A slotted disc on a motor's tail tells the controller how fast the rotor turns. The pickup that reads it needs a holder on the motor's rear face.

Datum: the shaft's axis and the rear face.
- Disc: 70 diameter, 3 thick, its middle 33.5 behind the face.
- Pickup: M8 × 1 thread, 35 long, 15 g, pointing at the shaft. Its tip stands 1 from the disc's rim and must be adjustable. It is held by two thin nuts, 13 across flats and 4 thick.
- Face: M5 threads 62 above the axis, 11 to either side. The screw heads are 9.5 wide. The motor's radius is 72.
- The shaft runs at up to 2,000 rpm; the holder must not resonate near that speed.
- Damp air.
- 120 a year.

An angle of 2 mm sheet does the job: a foot on the motor's face and a leg standing back from it. It is laser cut from 304, which needs no paint in damp air, and bent once with an inside radius of 2.

The leg stands 48 to 50 mm from the shaft's axis. That leaves 12 mm of the pickup in front of it and 21 mm behind, so both nuts have thread to spare for setting the 1 mm gap. The pickup's hole is 8.4, centred 33.5 behind the face, in line with the disc. The leg runs 11 mm further, beyond the nuts' corners.

A width of 38 makes the leg stiff. As a cantilever with the pickup's mass it resonates at several hundred hertz, far above the shaft's 33 Hz. The foot ends 70 from the axis. Its two holes are 5.5 mm, and the screw heads clear the bend by 5 mm.

CAD program (OpenSCAD, mm):

```openscad
// Sensor bracket.

$fn = 96;

CLEAR_5 = 5.5;
SHEET = 2;
MOTOR_END = -150;
CAM_Z = -152;
CAM_L = 30;
DISC_Z = CAM_Z - CAM_L;
DISC_T = 3;
PICKUP_V = 48;
PICKUP_HOLE = 8.4;
BRACKET_W = 38;
BRACKET_TOP = 70;
BRACKET_RIM = 11;
PICKUP_SCREWS = [[-11, 62], [11, 62]];

PICKUP_Z = DISC_Z - DISC_T / 2;
reach = PICKUP_Z - MOTOR_END;

eps = 0.01;

function arc(centre, r, from, to, steps = $fn / 4) =
    [for (i = [0 : steps])
        let (a = from + (to - from) * i / steps)
        centre + r * [cos(a), sin(a)]];

// The section of a sheet folded down at its outer corner [v, 0]; inside radius one thickness.
module folded(v, top, bottom, thickness) {
    bend = [v + 2 * thickness, -2 * thickness];
    polygon(concat(
        [[top, 0]],
        arc(bend, 2 * thickness, 90, 180),
        [[v, bottom], [v + thickness, bottom]],
        arc(bend, thickness, 180, 90),
        [[top, -thickness]]
    ));
}

difference() {
    rotate([90, 0, 90])
        linear_extrude(BRACKET_W, center = true)
            folded(PICKUP_V, BRACKET_TOP, reach - BRACKET_RIM, SHEET);

    for (p = PICKUP_SCREWS)
        translate([p[0], p[1], -SHEET - eps])
            cylinder(d = CLEAR_5, h = SHEET + 2 * eps);

    translate([0, PICKUP_V - eps, reach])
        rotate([-90, 0, 0])
            cylinder(d = PICKUP_HOLE, h = SHEET + 2 * eps);
}
```
